Two identical cross walls, 40 a year, tie an underwater crawler together. Heights are from the wall it crawls on, widths from the centreline.

- Track plates: 608 apart, screws at heights 35 and 97.5; between them a 21 mm washer at 66.
- Deck: underside at 357, M6 at 0, ±34, ±85, ±140.
- Housing: 200 across, slides through at 241; its ring has four M6 on a 224 circle.
- Sonar bracket: M6 at +108, heights 255, 300, 340.
- Camera: height 88, M4 at ±29, with a 20 mm plug behind.
- Anode: M6 at 155 and 225, height 78. Trim weights: M6 at ±63 and ±113, height 74.
- M16 hose union: +55, height 114.
- Extra kit: 5 kg, on the flanks.

A convex hull rises 33 in the middle. The sonar may take 650 N, 266 out from the face. Sea water.

Everything meets in one plane, so this is a flat plate: 6061-T6, laser-cut, then drilled and tapped in a jig. It is 12 thick because track plates and deck screw into its edges, and an M6 thread then keeps 3 mm at each side.

The housing hole is 202, an easy slide for 200. The legs go down to 22 beside the tracks, but the middle stops at 55, over the hull's rise. Notches 24 high clear the axle washers.

Windows save mass where little load runs. Behind the sonar bracket the window starts at 127 instead of 115, which leaves a fuller post there: the knock brings 650 × 0.266 = 173 N m.

Both ends use the same piece with all the holes, so there is one drawing and one jig. M4 pairs in the flanks take extra kit. They stand at heights 240 and 248, clear of the flank's R60 curve, which ends at 230: at 222 and 230 a flat foot would lean, its lower edge held about 1 mm out.

The model, in CadQuery:

```python
"""Bulkhead."""

import math
import cadquery as cq

PITCH = {3: 0.5, 4: 0.7, 5: 0.8, 6: 1, 8: 1.25, 10: 1.5, 12: 1.75, 16: 2}  # ISO metric coarse
CLEARANCE = {3: 3.4, 4: 4.5, 5: 5.5, 6: 6.6, 8: 9, 12: 13.5}
CORNER = (-351, 66)
INNER_Y = 304
LEG_ZS = (35, 97.5)
DECK_Z = 357
FRAME_T = 12
BULKHEAD_HALF = 185
BULKHEAD_SCREWS = (-140, -85, 85, 140)
MOUNT_ZS = (240, 248)  # on the straight flank, whose curve ends at 230
TUBE_HOLE = 202  # the housing slides through it
KNEE_SCREW_Y = 34
DRUM_BACK_Y = 102
BRACKET_Y = DRUM_BACK_Y + FRAME_T / 2
HEEL_ZS = (255, 300, 340)
CAMERA_Z, CAMERA_SCREWS = 88, (-29, 29)
ANODE_Y, ANODE_Z, ANODE_SCREWS = 190, 78, (-35, 35)
WEIGHT_Y = 88
WEIGHT_Z = 74
WEIGHT_SCREWS = (-25, 25)
TUBE_Z = 241
RING_EAR_R = 112
HOSE_Z = 114
HOSE_Y = 55
PLUG_HOLE = 22
SIDES = (-1, 1)


def circle_of(radius, count, start=0, about=(0, 0)):
    angles = [math.radians(start + 360 * k / count) for k in range(count)]
    return [(about[0] + radius * math.cos(a), about[1] + radius * math.sin(a)) for a in angles]


def plate(points):
    """A closed polygon, as thick as the frame. A third number at a corner is its radius."""
    body = cq.Workplane("XY", origin=(0, 0, -FRAME_T / 2)).polyline([p[:2] for p in points]).close().extrude(FRAME_T)
    for p in points:
        if len(p) > 2:
            body = body.edges(cq.selectors.NearestToPointSelector((p[0], p[1], 0))).fillet(p[2])
    return body


def both_sides(half):
    return [*half, *((-p[0], *p[1:]) for p in reversed(half))]


def tapped(at, along, size, depth):
    """A blind hole from its mouth inward; the thread is drawn at its major diameter."""
    core = size - PITCH[size]
    drilled = depth + 2.5 * PITCH[size]
    section = [(0, 0), (size / 2, 0), (size / 2, depth), (core / 2, depth), (core / 2, drilled), (0, drilled + 0.3 * core)]
    x_dir = cq.Vector(*along).cross(cq.Vector(0, 0, 1))
    plane = cq.Plane(origin=at, xDir=x_dir, normal=(0, 0, 1))
    return cq.Workplane(plane).polyline(section).close().revolve(360, (0, 0, 0), (0, 1, 0))


def make_blank():
    """Widths from the centreline lie along x, and heights from the wall it crawls on along y; constants in _Y are widths, and those in _Z or _ZS heights."""
    blank = plate(both_sides([
        (215, 55, 30), (250, 22, 10), (INNER_Y, 22), (INNER_Y, CORNER[1] - 12),
        (INNER_Y - 10, CORNER[1] - 12, 3), (INNER_Y - 10, CORNER[1] + 12, 3),
        (INNER_Y, CORNER[1] + 12), (INNER_Y, 118), (BULKHEAD_HALF, 198, 60), (BULKHEAD_HALF, DECK_Z),
    ]))
    for side in SIDES:
        inner = 115 if side < 0 else BRACKET_Y + 19  # leaves a post behind the sonar bracket's heel
        blank = (
            blank
            .cut(plate([(side * inner, 182, 15), (side * 167, 182, 15), (side * 167, 334, 15), (side * inner, 334, 15)]))
            .cut(plate([(side * 248, 88, 6), (side * 281, 88, 6), (side * 281, 38, 6), (side * 258, 38, 6), (side * 248, 50, 6)]))
            .cut(plate([(side * 84, 92, 10), (side * 225, 92, 20), (side * 260, 111, 8), (side * 165, 168, 15), (side * 100, 168, 10)]))
        )
    return blank


def make_bulkhead():
    thread_6 = [
        *circle_of(RING_EAR_R, 4, 45, (0, TUBE_Z)),
        *((ANODE_Y + y, ANODE_Z) for y in ANODE_SCREWS),
        *((side * WEIGHT_Y + y, WEIGHT_Z) for side in SIDES for y in WEIGHT_SCREWS),
    ]
    bulkhead = (
        make_blank()
        .faces(">Z").workplane(origin=(0, 0, 0))
        .pushPoints([(0, TUBE_Z)]).hole(TUBE_HOLE)
        .pushPoints([(0, CAMERA_Z)]).hole(PLUG_HOLE)
        .pushPoints([(HOSE_Y, HOSE_Z)]).hole(17)
        .pushPoints(thread_6).hole(6)
        .pushPoints([(y, CAMERA_Z) for y in CAMERA_SCREWS]).hole(4)
        .pushPoints([(BRACKET_Y, z) for z in HEEL_ZS]).hole(CLEARANCE[6])  # the sonar bracket
    )

    # the deck's middle screw
    middle = cq.Workplane("XZ", origin=(0, DECK_Z, 0)).circle(3).extrude(DECK_Z - TUBE_Z - TUBE_HOLE / 2 + 1)
    bulkhead = bulkhead.cut(middle)

    # In the top edge, for the deck's screws
    for y in (*BULKHEAD_SCREWS, -KNEE_SCREW_Y, KNEE_SCREW_Y):
        bulkhead = bulkhead.cut(tapped((y, DECK_Z, 0), (0, -1, 0), 6, 14))

    for side in SIDES:
        for z in LEG_ZS:
            bulkhead = bulkhead.cut(tapped((side * INNER_Y, z, 0), (-side, 0, 0), 6, 14))
        for z in MOUNT_ZS:  # for accessories
            bulkhead = bulkhead.cut(tapped((side * BULKHEAD_HALF, z, 0), (-side, 0, 0), 4, 9))
    return bulkhead


result = make_bulkhead()
```
